Four of these sit in each combination lock, 1.2 million a year, spacing the code rings 4.2 mm apart and carrying the wire spring that makes a dial click. Each slides without turning on a 12.5 mm tube with keys to radius 7.15, 3.2 mm wide at 180° and 1.8 mm at 0°, lets a 4.6 mm tooth reaching radius 8.15 pass at 90°, and passes on up to 1,500 N from ring to ring. The 0.8 mm spring lies just under the upper face, its straight back 7.9 mm from the axis at 270° and its noses at 0° and 180°, with arms at 58° to the line of the noses; the dial round it leaves 20.8 mm, but the dial below has a 19.1 mm bore, into which the disk must dip 2.3 mm, in a greased mechanism that rain can reach.

All the features lie along the axis, so this is a zinc die casting, tumbled and passivated against damp.

The lower part is an 18.8 mm hub, which enters the 19.1 mm bore below. The upper part widens to 20.4 mm to carry the spring's arms on a 0.7 mm shelf. The shelf's underside is 2.6 mm up, so it stays 0.3 mm clear of the dial below at the end of a 2.3 mm dip.

The spring lies in a recess 0.9 mm deep, just over its wire. A groove holds its back near the ends, and a wider stretch between them lets the back bow by 0.4 mm as the noses are squeezed. A 16.2 mm island inside the arms carries the pull: at least 60 mm² of face is left, so 1,500 N makes 25 MPa or less. The key recesses have 0.15 mm of play a side, and the tooth's passage is 5.8 mm wide.

CAD program (FreeCAD, mm):

```python
"""Push disk. Spaces the gate rings and carries the dial spring; the lugs keep it from turning."""

import FreeCAD as App
import Part
from FreeCAD import Vector

DIAL_D = 28.5
TUBE_D = 12.5
LUG_AT = 7.15
WIDE_LUG = 3.2
NARROW_LUG = 1.8
PLAY = 0.15
DISK_L = 4.2
HUB_D = 18.8
FLANGE_D = 20.4
PASSAGE_W = 5.8
GATE_AT = 8.5
GROOVE_T, GROOVE_TOP, ISLAND_D = 0.9, 4.5, 16.2  # seat of the dial spring
SHELF_T = 0.7  # under the spring's arms; thin enough to stay clear of the dial below when the disk dips
BACK_W, BOW_W, BOW = 9, 7.6, 0.4  # the spring's back is held at its ends, and has room to bow between them
WIRE_BASE = 7.9


def keyed(d, length, *keys):
    """A cylinder with round-topped keys: (angle, width, radius reached)."""
    body = Part.makeCylinder(d / 2, length)
    for angle, width, reach in keys:
        key = Part.makeBox(width, reach + 1, length, Vector(-width / 2, 0, 0))
        key = key.common(Part.makeCylinder(reach, length))
        body = body.fuse(key.rotated(Vector(0, 0, 0), Vector(0, 0, 1), angle - 90))
    return body


def lugs(grow=0):
    return [(180, WIDE_LUG + 2 * grow, LUG_AT + grow), (0, NARROW_LUG + 2 * grow, LUG_AT + grow)]


def ring_bore(gate_w, length):
    """The hole of a ring on the tube: two lug recesses and the gate."""
    return keyed(TUBE_D + 2 * PLAY, length, *lugs(PLAY), (90, gate_w, GATE_AT))


seat = DISK_L - GROOVE_T


def seat_block(width, height, bottom):
    """A block as deep as the spring's seat, centred in x, from y = bottom up."""
    return Part.makeBox(width, height, GROOVE_T, Vector(-width / 2, bottom, seat))


# room for the spring's arms, and a groove for its back
groove_bottom = -WIRE_BASE - GROOVE_T / 2
island = Part.makeCylinder(ISLAND_D / 2, GROOVE_T, Vector(0, 0, seat))
island = island.rotated(Vector(0, 0, 0), Vector(0, 0, 1), 90)  # seam at +y, clear of the arms
spring_room = (
    seat_block(DIAL_D, GROOVE_TOP + WIRE_BASE, -WIRE_BASE)
    .cut(island)
    .cut(seat_block(BACK_W, WIRE_BASE, -WIRE_BASE))
    .fuse(seat_block(DIAL_D, GROOVE_T, groove_bottom))
    .fuse(seat_block(BOW_W, GROOVE_T + BOW, groove_bottom - BOW))
    .removeSplitter()
)

flange = Part.makeCylinder(FLANGE_D / 2, SHELF_T + GROOVE_T, Vector(0, 0, seat - SHELF_T))

result = (
    Part.makeCylinder(HUB_D / 2, DISK_L)
    .fuse(flange)
    .cut(spring_room)
    .cut(ring_bore(PASSAGE_W, DISK_L))
    .removeSplitter()
)
Part.show(result)
```
